One contact in a car relay's nine-pin connector is thinner than the rest, so that the plug fits only one way round. The harness socket takes a round pin of 2.5 mm that stands 10.5 mm out of a plastic base. Measured inwards from the base's outer face, there is a recess 5 mm wide and 0.8 mm deep, then a 3.48 mm hole that ends at 3 mm. A brass strip 0.8 mm thick with a 2.6 mm hole lies on the inner face and must make lasting metal contact with the pin. The socket pushes or pulls with up to 50 N, and neither the strip's solder joint nor a squeeze on the plastic may carry the joint. It works from -40 to +85 °C, and 50,000 are made a year.

Brass conducts well and flows easily in cold heading, which wastes no metal at this volume. The barrel and the tail are both 2.5 mm, so only the middle of the blank has to be upset.

A collar of 4.7 x 0.8 mm lies in the recess and takes the push: 50 N on about 7.8 mm² of plastic is 6.4 MPa. Behind it the seat is 3.5 mm thick, a press fit in the 3.48 mm hole, and ends level with the base's inner face. Its end is a shoulder for the strip. The tail goes through the strip and is riveted to a head of 3.8 x 0.8 mm, which clamps brass on brass and leaves the plastic unsqueezed.

The head takes the pull, at 10 MPa in the tail. A 0.9 mm radius at the tip leads the socket on. The whole pin is nickel plated against corrosion.

The model, in CadQuery:

```python
"""Thin pin."""

import cadquery as cq

BASE_T = 3
THIN_D = 2.5
PIN_L = 10.5
COLLAR_STEP, COLLAR_T = 0.6, 0.8
SEAT_D = 3.5
TAIL_D = 2.5
TAIL_HEAD_D = 3.8
TAIL_HEAD_T = 0.8
STRIP_T = 0.8
riveted = True
d = THIN_D

grip = BASE_T + STRIP_T
if riveted:
    head_d, head_t = TAIL_HEAD_D, TAIL_HEAD_T
else:
    head_d, head_t = TAIL_D, TAIL_HEAD_T * (TAIL_HEAD_D / TAIL_D) ** 2

pin = cq.Workplane("XY").circle(d / 2).extrude(-PIN_L).faces("<Z").edges().fillet(0.35 * d)
collar = cq.Workplane("XY").circle(max(d, SEAT_D) / 2 + COLLAR_STEP).extrude(COLLAR_T)
seat = cq.Workplane("XY").circle(SEAT_D / 2).extrude(BASE_T)
tail = cq.Workplane("XY").circle(TAIL_D / 2).extrude(grip)
head = cq.Workplane("XY").workplane(offset=grip).circle(head_d / 2).extrude(head_t)

result = pin.union(collar).union(seat).union(tail).union(head)
```
